A robot mower carries its camera head above the shell. This part joins the two and hides the cable. Datum: centre line, at the front pair of shell screws, on the shell's seat; y rearward, z up.

- The seat rises rearward by 0.26 mm per mm. It has upright pilot holes for 3.9 mm screws at (±36, 0) and (±45, 80).
- The recess round it is 93 mm wide at y -9 and 113 at y 88. For |x| under 21 it spans only y 1.5 to 77.5.
- A cable plug stands at (0, 22); plug and cable need room up to z 31, within x ±20.
- The head's floor passes through y 8, z 36 and rises rearward at 6 degrees. Along it from there lie M3 threads at (±14, 11) and (±14, 43), and a 12 mm cable hole at (0, 31).
- A branch may push the head with 145 N at z 53.
- Outdoors, hosed down. 60,000 a year.

The part needs a sloping foot, a tilted top and a hollow between them, outdoors and in view. One die casting in A380, painted, gives all three without machining.

The foot is a 3.5 mm plate that follows the seat. Its four bosses have level tops, so that upright screws bear squarely on a sloping plate. A branch's 145 N at 53 mm, over the 80 mm between the screw pairs, pulls with 96 N a pair, which is little.

The pedestal is a box with walls and roof of about 3 mm, open below, so plug and cable fold up inside it. Its roof lies in the head's plane. The holes there stand 6 degrees off the die's pull; 9 degrees of draft let their cores come out straight, so no drilling is needed. The screw holes start at 3.3 mm and widen downward. Four ribs, each with a gap in it, stand on the plate at each side of the pedestal.

The model, in FreeCAD:

```python
"""Camera base. The brief's datum lies at (0, -119, 197.9) here; the axes point the same way."""

import math
import FreeCAD as App
import Part
from FreeCAD import Vector

WALL = 3
X, Z = Vector(1, 0, 0), Vector(0, 0, 1)
CAMERA_PLAN = [(22, -117, 3), (27, -128, 3), (46, -128, 7), (56, -31, 8), (34, -29, 4), (29, -42, 3)]
CAMERA_SEAT = App.Placement(Vector(0, -118.5, 198), App.Rotation(X, math.degrees(math.atan(0.26))))
CAMERA_SCREWS = [(36, -119, 204), (-36, -119, 204), (45, -39, 224.5), (-45, -39, 224.5)]  # x, y, height of the boss's level top
PEDESTAL_TOP = 234
PEDESTAL = [(27, -114, 4), (27, -56, 4)]
HEAD_TAPER = 3
HEAD_FLOOR = App.Placement(Vector(0, -111, PEDESTAL_TOP), App.Rotation(X, 2 * HEAD_TAPER))
HEAD_CABLE = (0, 31)
HEAD_SCREWS = [(14, 11), (-14, 11), (14, 43), (-14, 43)]
SIDE = App.Placement(Vector(0, 0, 0), App.Rotation(Vector(1, 1, 1), 120))  # x along y, y along z


def both(half):
    """The whole outline from its left half."""
    return [*half, *((-p[0], *p[1:]) for p in reversed(half) if p[0])]


def rect(w, h, at=(0, 0)):
    return [(at[0] + u * w / 2, at[1] + v * h / 2, 0) for u, v in ((1, -1), (1, 1), (-1, 1), (-1, -1))]


def slope(degrees):
    return math.tan(math.radians(degrees))


def bends(corners, z, inset=0):
    """The counterclockwise corners (x, y, radius) at height z, moved in by inset.

    Each is given as start, middle, end, centre, radius and turn.
    """
    points = [Vector(c[0], c[1], z) for c in corners]
    found = []
    for k, (point, corner) in enumerate(zip(points, corners)):
        come = (point - points[k - 1]).normalize()
        go = (points[(k + 1) % len(points)] - point).normalize()
        turn = math.atan2(come.cross(go).z, come.dot(go))
        inward = Z.cross(come + go).normalize()
        point = point + inward * (inset / math.cos(turn / 2))
        radius = max(corner[2] - math.copysign(1, turn) * inset, 0) if corner[2:] and corner[2] else 0
        r = math.copysign(radius, turn)
        found.append((
            point - come * (r * math.tan(turn / 2)),
            point + inward * (r * (1 / math.cos(turn / 2) - 1)),
            point + go * (r * math.tan(turn / 2)),
            point + inward * (r / math.cos(turn / 2)),
            radius,
            turn,
        ))
    return found


def outline(found):
    """A face through the bends."""
    edges = []
    for last, bend in zip(found[-1:] + found, found):
        edges.append(Part.LineSegment(last[2], bend[0]).toShape())
        if bend[4]:
            edges.append(Part.Arc(*bend[:3]).toShape())
    return Part.Face(Part.Wire(edges))


def prism(corners, z0, z1, taper, inset=0):
    """A solid that has its size at z0 and narrows up to z1 by taper, or widens if that is negative."""
    low = bends(corners, z0, inset)
    high = bends(corners, z1, inset + (z1 - z0) * slope(taper))
    faces = [outline(low), outline(high)]
    tips = []  # where a corner's radius runs out below z1
    for bend, top in zip(low, high):
        start, _, end, centre, radius, turn = bend
        tip = []
        if radius:
            height = z1 - z0
            if not top[4]:
                height = radius / slope(taper)
                tip = [centre + Z * height]
            first = (start if turn > 0 else end) - centre
            cone = Part.makeCone(radius, top[4], height, centre, Z, math.degrees(abs(turn)))
            cone.rotate(centre, Z, math.degrees(math.atan2(first.y, first.x)))
            faces += [f for f in cone.Faces if isinstance(f.Surface, Part.Cone)]
        tips.append(tip)
    for k in range(len(low)):
        points = [low[k - 1][2], low[k][0], *tips[k], high[k][0], high[k - 1][2], *tips[k - 1]]
        faces.append(Part.Face(Part.makePolygon(points + points[:1])))
    return Part.Solid(Part.Shell(faces))


def pin(d, z0, z1, taper, at=(0, 0), plane=App.Placement()):
    """A boss or a hole: d across at z0, narrowing toward z1."""
    length = abs(z1 - z0)
    cone = Part.makeCone(d / 2, d / 2 - length * slope(taper), length, Vector(at[0], at[1], z0), Vector(0, 0, z1 - z0))
    return cone.transformed(plane.toMatrix())


def behind(plane, depth=0):
    """All that lies more than depth behind a plane."""
    return Part.makeBox(1600, 1600, 800, Vector(-800, -800, -800 - depth)).transformed(plane.toMatrix())


def flipped(solids):
    """These and their mirror images on the right."""
    return [*solids, *(s.mirror(Vector(0, 0, 0), X) for s in solids)]


plate = prism(both(CAMERA_PLAN), 190, 232, 1.5, -0.1).common(behind(CAMERA_SEAT, -3.5))
pedestal = prism(both(PEDESTAL), 195, 244, 2).common(behind(HEAD_FLOOR))
bosses = [pin(11, z, z - 8, -3, (x, y)) for x, y, z in CAMERA_SCREWS]

fins = [(-111, 199), (-49, 215), (-49, 221), (-58, 225, 4), (-105, 212, 4), (-111, 205)]
gap = prism(rect(100, 2, (0, -68)), 212, 230, -3)
ribs = []
for x in (30.5, 35, 39.5, 44):
    side = outline(bends(fins, x - 3)).extrude(Vector(0, 0, 6)).transformed(SIDE.toMatrix())
    rib = side.common(prism(rect(2.6, 70, (x, -80)), 198, 227, 1.2)).cut(gap)
    ribs += rib.Solids

base = plate.fuse([pedestal, *bosses, *flipped(ribs)]).removeSplitter()

hollow = prism(both(PEDESTAL), 190, 244, 2, 2.8).common(behind(HEAD_FLOOR, WALL))
base = base.cut(behind(CAMERA_SEAT)).cut(hollow)

holes = [pin(4.4, z + 1, z - 12, -2, (x, y)) for x, y, z in CAMERA_SCREWS]
holes += [pin(d, 1, -4, -9, at, HEAD_FLOOR) for d, at in zip((3, 3, 3, 3, 13), [*HEAD_SCREWS, HEAD_CABLE])]
base = base.cut(holes).removeSplitter()

result = base
Part.show(result)
```
